This cover forms the front half of a robot's left upper arm. Distances are from the shoulder centre down the arm's axis, with the elbow axis at 245 mm. Inside, a flat bar runs down the outer side, from 23 to 29 mm off the axis. Its front edge, 14 mm ahead, has M3 threads 110 and 168 mm down. The rear half meets this one on the plane through the axis. Above, a cover that ends 87.5 mm down stays still while this one turns ±60°. The forearm bends to 125°, and its cover's edge then arrives 32 mm ahead of the axis, 183 mm down. A trim panel with two 2.4 mm pegs sits in front, 144 and 168 mm down. The cover carries handling loads only, and 20 are needed a year.

The bending forearm shapes the lower edge. The front stops 183 mm down, and the edge then slopes back to about 214 mm at the seam, so the elbow stays covered from the side. At the full 125° the two covers all but touch, which must be checked on the first arm.

The upper edge is 88.5 mm down, 1 mm from its fixed neighbour, so the arm can twist. The seam with the rear half is 0.6 mm wide.

PA12 powder printing gives the tapering oval a 2.5 mm wall with its posts in one piece. Two 10 mm posts reach the bar's edge. They are counterbored to a 4 mm floor, so M3 × 10 screws go in from the front and the cover comes off by itself.

The trim panel's upper peg gets a 2.7 mm round hole, and the lower one a 3.7 mm long slot for shrinkage.

The model, in CadQuery:

```python
"""Left biceps front."""

import math
import cadquery as cq

WALL = 2.5  # armour shells
TRIM_PEG_D = 2.4
PEG_SLOT_L = 3.7  # a panel's first peg stands in a round hole, its second in a slot that points at the first
LINE_DEPTH = 0.7
DIMPLE_D = 2.6
SIDE_PLAY = 0.3  # a peg's hole and slot are so much wider than the peg
SEAM = 0.6  # between two half shells
FAR = 400  # beyond any piece
SCREW = 3
CLEARANCE = 3.4  # holes for screws
BOSS_FLOOR = 4  # under a shell screw's head
ARM_MODULE_LENGTH = 46
LEG_T = 6
TWIST_TOP = -42  # rear face of the twist module
TWIST_Z = TWIST_TOP - ARM_MODULE_LENGTH
ELBOW_X = ARM_MODULE_LENGTH / 2
BAR_W = 28
BAR_SCREWS_Z = (-110, -168)
BICEPS = ((-240, 36, -29, 30, 2.6), (-195, 36, -31, 32, 2.6), (-140, 37, -35, 36, 2.4), (-80, 38, -37, 37, 2.3))
BICEPS_LEVELS = 10
BICEPS_POINTS = 28
BICEPS_OUTLINE = ((-60, TWIST_Z - 0.5), (60, TWIST_Z - 0.5), (60, -212), (8, -216), (-14, -212), (-31, -183), (-60, -183))  # cut away in front for the bent elbow
BICEPS_DIMPLES = ((-17, -178), (17, -178))
BICEPS_PANEL_PEGS = ((0, -144), (0, -168))


def even(rows, count):
    """Sections at even steps on curves that pass through the rows without overshoot."""
    rows = [(*r, (r[2] + r[3]) / 2) for r in rows]
    steps = [math.hypot(b[0] - a[0], max(abs(v - u) for u, v in zip(a[1:4], b[1:4]))) for a, b in zip(rows, rows[1:])]
    rates = [[(v - u) / h for u, v in zip(a, b)] for a, b, h in zip(rows, rows[1:], steps)]
    slopes = [rates[0], *([2 * p * q / (p + q) if p * q > 0 else 0 for p, q in zip(a, b)] for a, b in zip(rates, rates[1:])), rates[-1]]
    out = []
    for i in range(count):
        s, k = i * sum(steps) / (count - 1), 0
        while k < len(steps) - 1 and s > steps[k]:
            s, k = s - steps[k], k + 1
        t, h = s / steps[k], steps[k]
        out.append([(1 + 2 * t) * (1 - t) ** 2 * a + t * (1 - t) ** 2 * h * p + t * t * (3 - 2 * t) * b + t * t * (t - 1) * h * q for a, b, p, q in zip(rows[k], rows[k + 1], slopes[k], slopes[k + 1])])
    return out


def section(row):
    """Points round one section, from the back."""
    z, half, front, back, n, mid = row
    points = []
    for k in range(BICEPS_POINTS):
        t = math.pi * ((2 * k + 1) / BICEPS_POINTS - 1)
        across, ahead = math.sin(t), math.cos(t)
        depth = mid - front if ahead > 0 else back - mid
        r = (abs(across) ** n + abs(ahead) ** n) ** (-1 / n)
        points.append(cq.Vector(half * r * across, mid - depth * r * ahead, z))
    return points


def contours():
    """Each section of the form: its points, their level normals, and how far the surface leans out at each."""
    rings, found = [section(row) for row in even(BICEPS, BICEPS_LEVELS)], []
    for i, ring in enumerate(rings):
        below, above = rings[max(i - 1, 0)], rings[min(i + 1, len(rings) - 1)]
        normals = [(ring[(k + 1) % len(ring)] - ring[k - 1]).cross(cq.Vector(0, 0, 1)).normalized() for k in range(len(ring))]
        found.append((ring, normals, [(a - b).dot(n) / (a.z - b.z) for a, b, n in zip(above, below, normals)]))
    return found


def hull(grow=0):
    """The form as a solid, grown square to its surface."""
    wires = []
    for ring, normals, slopes in contours():
        mean = sum(slopes) / len(slopes)
        lift = -grow * mean / math.hypot(1, mean)
        points = [p + n * (grow * math.hypot(1, s) + s * lift) + cq.Vector(0, 0, lift) for p, n, s in zip(ring, normals, slopes)]
        edge = cq.Edge.makeSpline(points, periodic=True, parameters=list(range(len(points) + 1)))
        wires.append(cq.Wire.assembleEdges([edge]))
    return cq.Workplane(obj=cq.Solid.makeLoft(wires))


def dimple(body, x, z):
    """A shallow round pit, square to the front of the body at (x, z)."""
    line = cq.Edge.makeLine(cq.Vector(x, -FAR, z), cq.Vector(x, 0, z))
    point = min((v.Center() for v in line.intersect(body.val()).Vertices()), key=lambda p: p.y)
    normal = body.faces("not %PLANE").val().normalAt(point).normalized()
    if normal.y > 0:
        normal = normal * -1
    return cq.Solid.makeCylinder(DIMPLE_D / 2, LINE_DEPTH + 2, point - normal * LINE_DEPTH, normal)


def frontward(y):
    """A workplane at y that looks to the front, with x across and z up."""
    return cq.Workplane("XZ", origin=(0, y, 0))


# What belongs to the front half shell
front_half = (
    cq.Workplane("XY")
    .box(2 * FAR, FAR, 2 * FAR, centered=(True, False, True))
    .translate((0, -FAR - SEAM / 2, 0))
)
zone = cq.Workplane("YZ").polyline(BICEPS_OUTLINE).close().extrude(FAR, both=True).intersect(front_half)

# Posts from the frame's face out to the shell
seats = [(ELBOW_X + LEG_T / 2, z) for z in BAR_SCREWS_Z]
seat_y = -BAR_W / 2
bosses = frontward(seat_y).pushPoints(seats).circle(SCREW + 2).extrude(FAR)

# The wall between two offsets of the form, with bosses on its inside
body = hull()
shell = body.intersect(zone).cut(hull(-WALL).cut(bosses))

# Screw holes, and the counterbores that the driver goes down
shell = shell.cut(frontward(seat_y + 1).pushPoints(seats).circle(CLEARANCE / 2).extrude(FAR))
shell = shell.cut(frontward(seat_y - BOSS_FLOOR).pushPoints(seats).circle((1.75 * SCREW + 1) / 2).extrude(FAR))

# The hole and the slot for the biceps panel's pegs
first, second = BICEPS_PANEL_PEGS
shell = shell.cut(frontward(seat_y).center(*first).circle((TRIM_PEG_D + SIDE_PLAY) / 2).extrude(FAR))
shell = shell.cut(frontward(seat_y).center(*second).slot2D(PEG_SLOT_L, TRIM_PEG_D + SIDE_PLAY, 90).extrude(FAR))

for x, z in BICEPS_DIMPLES:
    shell = shell.cut(cq.Workplane(obj=dimple(body, x, z)))

result = shell
```
